Each arm joint of a humanoid is a 106 mm ball. Its dark middle band holds the drive and connects it to a stem. Datum: the ball's centre; z along the joint's axis, stem toward −y.

- Drive: 66 mm across, slid in along z. Four M4 threads in its +x side at y = ±6, z = ±10 take 6.5 mm of screw.
- Caps turning beside the band start at z = ±20. The band continues their ball shape.
- Stem: a flat face at y = −45, a 15.96 mm pilot 2 mm high, and M5 threads at x = ±21.5 that take 10 mm of screw. These screws go in before the drive.
- A 5 mm cable with its plug already on enters at x = −22.5, z = −10.5 on left arms and 10.5 on right ones. Its slit liner is 7 mm outside, 10 mm long.
- Peak torque 40 N m about z, and 40 N m about y. A falling arm that meets its stop gives about 90 N m about y; the joint to the stem may slip then.
- Keep it light: it rides on the arm. 40 a year.

The ball surface, the 66 mm bore and the side faces share one axis, so the band starts as a turned 6061 ring, 38 mm wide. That leaves 1 mm to each cap. The rest is milled.

A flat at y = −45 takes the stem, with a 16 mm pilot hole. Pockets behind it leave a 10 mm wall, and there the M5 heads sit outside the drive's bore. Their key comes straight through from the far side, by holes that start on 6.5 mm spot faces, since a drill would wander on the sphere.

On +x the ring stays solid. The M4 heads seat 5.5 mm from the bore. At 40 N m they share 40 / 0.033 = 1.2 kN.

The cable holes are 7 mm and open to the rim by a 5.2 mm throat, so the cable is laid in sideways. Having both makes one band fit either arm.

Three curved slots elsewhere in the ring remove about 145 g and leave walls of about 2 mm or more, except 1.7 mm behind the two shallow 4 mm marks at y = 38.

The model, in build123d:

```python
"""Joint band."""

import math
from types import SimpleNamespace
from build123d import *

METRIC = {
    2: SimpleNamespace(pitch=0.4, clear=2.4, head=3.8, bore=4.4, key=1.5),
    2.5: SimpleNamespace(pitch=0.45, clear=2.9, head=4.5, bore=5, key=2),
    3: SimpleNamespace(pitch=0.5, clear=3.4, head=5.5, bore=6, key=2.5),
    4: SimpleNamespace(pitch=0.7, clear=4.5, head=7, bore=7.5, key=3),
    5: SimpleNamespace(pitch=0.8, clear=5.5, head=8.5, bore=9.5, key=4),
    6: SimpleNamespace(pitch=1, clear=6.6, head=10, bore=11, key=5),
}
SUNK = 2.24  # ISO 10642 head, in diameters
LEAD = 0.5  # lead-in chamfer of seats and spigots
SLIP = 0.04  # taken off a spigot that is pushed in by hand
SMALL = SimpleNamespace(  # shoulders, elbows, hip yaw, ankles
    name="Small", od=66, lip=2, lip_bore=37, nose=None, front=11.5, flange=14, gears=22, plate=24, stack=29, end=50,
    board=50, back=55.5, cap=40, top=63, well=36, board_d=47.6, board_screw=2, board_circle=42.6,
    roller=(25, 41, 8), roller_pitch=32.7, bearing="688", boss=20, boss_end=36, seat=52, seat_play=SLIP, gear_od=52,
    motor=(50, 14), overhang=4, rim=1.6, gap_d=35, rotor_bore=26, cup=22, cup_floor=37, slots=18, windows=None,
    hub=36, hub_up=4, hub_screw=3, hub_circle=29, hub_screws=8, shoulder=31, pilot=10, pin=4, pin_play=0.02, pin_circle=17, pins=3, carrier_length=8, carrier_depth=5,
    hub_dowel=(3, 8), hub_dowel_in=4.2, hub_dowel_angle=22.5,
    tie=3, tie_circle=58, ties=4, tie_length=45, tie_sunk=3.5, mount=4, mount_circle=54, mounts=4, trim_circle=56, trims=2, dowel_angle=112.5,
    module=0.6, teeth=(15, 75), faces=(5, 2), planets=3, sun_end=6.5, flats=5.5, torque=(0.42, 1.2), rpm=3800, amps=(4.4, 12.6), phase_circle=30, phases=(0, 120, 240), thermistor=155, lead_hole=1.6,
)
SIDE_SCREWS = [(w, a) for w in (-6, 6) for a in (-10, 10)]  # M4, in a small drive's side: across, along
CABLE_HOLE = 7
CABLE_THROAT = 5.2
SPIGOT = 2  # depth of pilots between links
BALL_R, BAND_HALF, BAND_FLAT, BAND_SEAT = 53, 19, 45, 35
BAND_SCREWS, BAND_CABLE = 21.5, (-22.5, 10.5)
BAND_SPOT = (6.5, 46.5)  # spot faces, on which the drill starts the two holes for the stem screws' key: diameter and level
BAND_MARKS = [(s * 38, t * 7) for s in (-1, 1) for t in (-1, 1)]
BAND_SLOTS, BAND_SLOT = ((26, 52), (99, 44), (164, 30)), (41.5, 12)  # start and sweep; radius and width
X, Y, Z = Vector(1, 0, 0), Vector(0, 1, 0), Vector(0, 0, 1)
UPRIGHT = Plane.XZ  # sketches in (x, z), extruded toward -y
HIGH = (Align.CENTER, Align.CENTER, Align.MAX)


def outline(*points):
    """A closed outline. A third number rounds that corner, or chamfers it if it is negative."""
    spots, ends = [Vector(*p[:2]) for p in points], []
    for k, point in enumerate(points):
        here, size = spots[k], point[2] if len(point) > 2 else 0
        back, on = (spots[k - 1] - here).normalized(), (spots[(k + 1) % len(spots)] - here).normalized()
        half = math.radians(back.get_angle(on)) / 2
        cut = size / math.tan(half) if size > 0 else -size
        crown = here + (back + on).normalized() * (size / math.sin(half) - size) if size > 0 else None
        ends.append((here + back * cut, crown, here + on * cut))
    edges = []
    for (start, crown, end), following in zip(ends, ends[1:] + ends[:1]):
        if crown is not None:
            edges.append(Edge.make_three_point_arc(start, crown, end))
        elif (end - start).length > 1e-6:
            edges.append(Edge.make_line(start, end))
        if (following[0] - end).length > 1e-6:
            edges.append(Edge.make_line(end, following[0]))
    face = Face(Wire(edges))
    return face if face.normal_at().Z > 0 else -face


def pair_of(pitch, centre=(0, 0)):
    return [(centre[0] + s * pitch / 2, centre[1]) for s in (-1, 1)]


def mouths(way, level, spots):
    """Places on the face that looks along way and lies at that coordinate; spots are the other two coordinates."""
    axis = [abs(v) for v in way].index(1)
    return [Location(Plane((*spot[:axis], level, *spot[axis:]), z_dir=way)) for spot in spots]


def drill(way, level, spots, d, depth, lead=0):
    with Locations(*mouths(way, level, spots)):
        Cylinder(d / 2, depth, align=HIGH, mode=Mode.SUBTRACT)
        if lead:
            Cone(d / 2, d / 2 + lead, lead, align=HIGH, mode=Mode.SUBTRACT)


def clearance(way, level, spots, m, depth, counterbore=0, sunk=False):
    drill(way, level, spots, METRIC[m].clear, depth, lead=sunk * (SUNK * m - METRIC[m].clear) / 2)
    if counterbore:
        drill(way, level, spots, METRIC[m].bore, counterbore)


def keyhole(plane, spot, toward, depth):
    """A hole for the cable's liner, open to the rim at that angle; a negative depth goes against the plane's normal."""
    with BuildSketch() as way:
        with Locations(Pos(*spot) * Rot(Z=toward)):
            Circle(CABLE_HOLE / 2)
            Rectangle(BALL_R, CABLE_THROAT, align=(Align.MIN, Align.CENTER))
    extrude(plane * way.sketch, abs(depth), plane.z_dir * depth, mode=Mode.SUBTRACT)


BAND_PILOT = 16
BAND_CABLES = [(BAND_CABLE[0], s * BAND_CABLE[1]) for s in (-1, 1)]  # one for a left arm, one for a right

with BuildPart() as band:
    Sphere(BALL_R)
    Box(3 * BALL_R, 3 * BALL_R, 2 * BAND_HALF, mode=Mode.INTERSECT)
    for side in (-1, 1):
        drill(Z * side, side * BAND_HALF, [(0, 0)], SMALL.od, BAND_HALF, lead=LEAD)
    with Locations((0, -BAND_FLAT, 0)):
        Box(2 * BALL_R, BALL_R, 2 * BALL_R, align=(Align.CENTER, Align.MAX, Align.CENTER), mode=Mode.SUBTRACT)
    with BuildSketch():
        for start, sweep in BAND_SLOTS:
            SlotArc(Edge.make_circle(BAND_SLOT[0], start_angle=start, end_angle=start + sweep), BAND_SLOT[1])
        for side in (-1, 1):  # room for the heads of the two stem screws, and for the cable
            add(outline(*((side * x, y, 4.2) for x, y in ((13.5, -BAND_SEAT), (33.5, -BAND_SEAT), (33.5, -19), (13.5, -19)))))
    extrude(amount=BAND_HALF, both=True, mode=Mode.SUBTRACT)
    drill(-Y, -BAND_FLAT, [(0, 0)], BAND_PILOT, SPIGOT + 0.5, lead=LEAD)
    drill(-Y, -BAND_FLAT, pair_of(2 * BAND_SCREWS), METRIC[5].clear, BAND_FLAT + BALL_R)  # and on through the far side, for the key
    drill(Y, BALL_R, pair_of(2 * BAND_SCREWS), BAND_SPOT[0], BALL_R - BAND_SPOT[1])
    for x, z in BAND_CABLES:
        keyhole(UPRIGHT.offset(BAND_FLAT), (x, z), math.copysign(90, z), BAND_SEAT - BAND_FLAT)
    drill(X, BALL_R, BAND_MARKS, 4, BALL_R - 33.5)
    clearance(X, BALL_R, SIDE_SCREWS, 4, BALL_R - SMALL.od / 2 + 2, counterbore=BALL_R - 38.5)

result = band.part
```
